Pressing a button on top of the wing frees the panel of a model-sized aeroplane. The lever under the thumb is the piece wanted; 6,000 a year, one design for both wings. Datum in mm: x outboard from the aircraft's centreline, z up; the lever is centred across its channel.

- Channel in the wing: 14.6 wide, floor at z 11.8 at x 51 and rising outboard by 0.012 per mm, round outer end at x 88.3, rim at about z 20.
- Pivot: 2 diameter pin at x 68, z 15.6.
- Spring: 4 inside, at x 77, pushing up at z 17.6 with 4 N.
- Body's sill: back face at x 48.8, top at z 16.8; its notch is 12.7 wide and reaches in to x 39.
- Motion: 10°, with a stop at each end.
- Load: 5 N pulling the wing outboard.
- It must snap shut as the wing is pushed home.

This is a rocker: the thumb pushes the outer end down and the hook at the inner end rises. Acetal, injection-moulded, slides well on the sill and pin, and 6,000 a year justify the mould.

The hook stands 0.35 mm behind the sill and overlaps it by 2 mm. It is about 19.5 mm from the pivot, so 10° lifts it 3.4 mm and clears the sill by 1.4 mm. The contact's middle, z 15.8, is almost level with the pivot, so a pull on the wing hardly turns the lever. A ramp on the hook's inner side rides up over the sill when the wing is pushed home.

The plate is 2.4 mm thick, 14 mm wide at the button and 11.5 mm at the neck, to pass the notch. Two side flanges carry the pin. Their lower edges meet the channel's floor at rest and at full swing, and so form both stops. A short spigot centres the spring, and a shallow dish marks the place for the thumb.

The model, in FreeCAD:

```python
"""Latch. The middle of its channel lies at y = 80."""

import math
import FreeCAD as App
import Part
from FreeCAD import Vector

SEAM = 51
DRAFT = 1
LATCH_Y, LATCH_WIDTH, LATCH_IN, LATCH_OUT, LATCH_TOP, LATCH_THICK = 80, 14, 39.5, 88, 20, 2.4
LATCH_PIVOT = (68, 15.6)
LATCH_SWING = 10
LATCH_SILL = 16.8
LATCH_FLOOR = 11.8
LATCH_NECK, LATCH_SHOULDER, LATCH_DISH = 11.5, 63, (10, 0.4)  # the lever is narrow up to its pivot; the thumb's dish in its button
LATCH_TIP = LATCH_OUT - 0.6  # the button ends short of its channel, since its top edge swings outward
SPRING_X = 77
SILL_THICK, HOOK_PLAY = 2.2, 0.35


def corners(a0, a1, b0, b1):
    return [(a0, b0), (a1, b0), (a1, b1), (a0, b1)]


def polygon(points):
    return Part.makePolygon(points + points[:1])


def rounded(points, z):
    """A closed outline at height z; a point's third number is the radius of its corner."""
    arcs = []
    for i, (x, y, r) in enumerate(points):
        p = Vector(x, y, z)
        before, after = points[i - 1], points[(i + 1) % len(points)]
        u = (Vector(before[0], before[1], z) - p).normalize()
        v = (Vector(after[0], after[1], z) - p).normalize()
        angle = u.getAngle(v) / 2
        reach = r / math.tan(angle)
        middle = p + (u + v).normalize() * (r / math.sin(angle) - r)
        arcs.append((p + u * reach, middle, p + v * reach))
    edges = []
    for i, (a, middle, b) in enumerate(arcs):
        edges.append(Part.LineSegment(arcs[i - 1][2], a).toShape())
        edges.append(Part.Arc(a, middle, b).toShape())
    return Part.Wire(edges)


def prism_xz(points, y0, y1):
    """A polygon of (x, z) points, extruded from y0 to y1."""
    face = Part.Face(polygon([Vector(x, y0, z) for x, z in points]))
    return face.extrude(Vector(0, y1 - y0, 0))


def latch_floor(x):
    return LATCH_FLOOR + (x - SEAM) * 0.012


holes = True

half, neck, under, (px, pz) = LATCH_WIDTH / 2, LATCH_NECK / 2, LATCH_TOP - LATCH_THICK, LATCH_PIVOT
flank = [(LATCH_IN, neck, 1), (LATCH_SHOULDER, neck, 4), (LATCH_SHOULDER + 3, half, 4), (LATCH_TIP, half, half - 0.1)]
swing, hook, toe, heel = math.radians(LATCH_SWING), SEAM - SILL_THICK - HOOK_PLAY, SEAM + 3, LATCH_OUT - half - 1
drop = pz - latch_floor(heel)
stop = (px + (heel - px) * math.cos(swing) + drop * math.sin(swing), pz + (heel - px) * math.sin(swing) - drop * math.cos(swing))  # meets the floor at full swing

outline = rounded([(x, LATCH_Y + side * y, r) for side in (-1, 1) for x, y, r in flank[::-side]], under)
latch = Part.Face(outline).extrude(Vector(0, 0, LATCH_THICK))
latch = latch.makeChamfer(0.5, [e for e in latch.Edges if e.CenterOfMass.z > LATCH_TOP - 0.01])
latch = latch.cut(Part.makeCone(LATCH_DISH[0] / 2, LATCH_DISH[0] / 2 - 1.5, LATCH_DISH[1], Vector(LATCH_TIP - half, LATCH_Y, LATCH_TOP), Vector(0, 0, -1)))

inset = (under - 10) * math.tan(math.radians(DRAFT))
for side in (1, -1):
    y0, y1 = sorted((LATCH_Y + side * half, LATCH_Y + side * (half - 2.4)))
    x0, x1 = toe - 1, stop[0] + 0.1
    upper = polygon([Vector(x, y, under) for x, y in corners(x0, x1, y0, y1)])
    lower = polygon([Vector(x, y, 10) for x, y in corners(x0 + inset, x1 - inset, y0 + inset, y1 - inset)])
    latch = latch.fuse(Part.makeLoft([upper, lower], True, True)).removeSplitter()

latch = latch.cut(prism_xz([(toe - 2, latch_floor(toe)), (toe + 2, latch_floor(toe)), (toe + 6, 13.2), (px + 2, 13.2), stop, (stop[0] + 1, stop[1] + 0.5), (stop[0] + 1, 5), (toe - 2, 5)], 0, 120))
latch = latch.fuse(prism_xz([(hook, under), (hook, LATCH_SILL - 2), (hook - 0.8, LATCH_SILL - 2), (hook - 3.6, under)], LATCH_Y - neck + 0.5, LATCH_Y + neck - 0.5))  # hook with its ramp
latch = latch.fuse(Part.makeCone(1.8, 1.6, 2, Vector(SPRING_X, LATCH_Y, under), Vector(0, 0, -1)))  # spigot for the spring
if holes:
    latch = latch.cut(Part.makeCylinder(2.1 / 2, 19.45, Vector(px, LATCH_Y - 9.7, pz), Vector(0, 1, 0)))

result = latch.removeSplitter()
Part.show(result)
```
